- An idler that turns a winch tether from level to straight up.
- Tether: 1.2 mm, four cores round a cord. It should not bend tighter than ten times its diameter.
- Datum: the sheave's axis. The tether arrives level, 12 mm below it, and leaves upward, 12 mm to one side.
- The arriving tether swings 7 degrees to either side as the reel fills and empties.
- It turns on a fixed stainless pin, 3 mm in diameter, in a closed slot 5.8 mm wide with 14.6 mm radius. Slack must not jump out of the groove.
- Pull: up to 24 N in the tether, at 0.12 m/s.
- It runs under fresh water, without lubrication.
- Two a year.

With 24 N in both legs at right angles, the pin sees 34 N. On a 3 x 5 mm bearing area that is 2.3 MPa at about 100 rpm, light work for acetal on stainless steel, even when wet. So the sheave runs directly on its pin, with a 3.1 mm bore and no bearing to corrode.

The groove's root lies at 11.4 mm radius, which puts the tether's centre at 12 mm, the ten diameters asked. The root is rounded to 1 mm radius, a little wider than the tether. Its flanks flare at 20 degrees, well beyond the 7 degree swing, so the tether doesn't rub on an edge.

The rim is 28 mm across. It leaves 0.6 mm to the slot's wall, half a tether, which keeps slack in the groove. The 5 mm width leaves 0.4 mm on each side.

It is turned from bar, with bore and groove cut in one chucking so that they run true.

The part in CadQuery (millimetres):

```python
"""Sheave. Acetal on a stainless pin; the groove is flared for the tether's swing from the first layer to the last. Drawn lying flat: its axis, level in use, is z here, and z = 0 is the middle of its width."""

import math
import cadquery as cq

TETHER_D = 1.2
SHEAVE_R, SHEAVE_D, SHEAVE_W, SHEAVE_BORE, GROOVE_R, GROOVE_FLARE = 10 * TETHER_D, 28, 5, 3.1, 1, 20

rim, root, flare = SHEAVE_D / 2, SHEAVE_R - TETHER_D / 2, math.radians(GROOVE_FLARE)
flank = (root + GROOVE_R * (1 - math.sin(flare)), GROOVE_R * math.cos(flare))
mouth = flank[1] + (rim - flank[0]) * math.tan(flare)
side = [flank, (rim, mouth), (rim, SHEAVE_W / 2), (SHEAVE_BORE / 2, SHEAVE_W / 2)]

sheave = (
    cq.Workplane("XZ")
    .polyline(side + [(r, -z) for r, z in side[::-1]])
    .threePointArc((root, 0), flank)
    .close()
    .revolve(360, (0, 0), (0, 1))
)

result = sheave
```
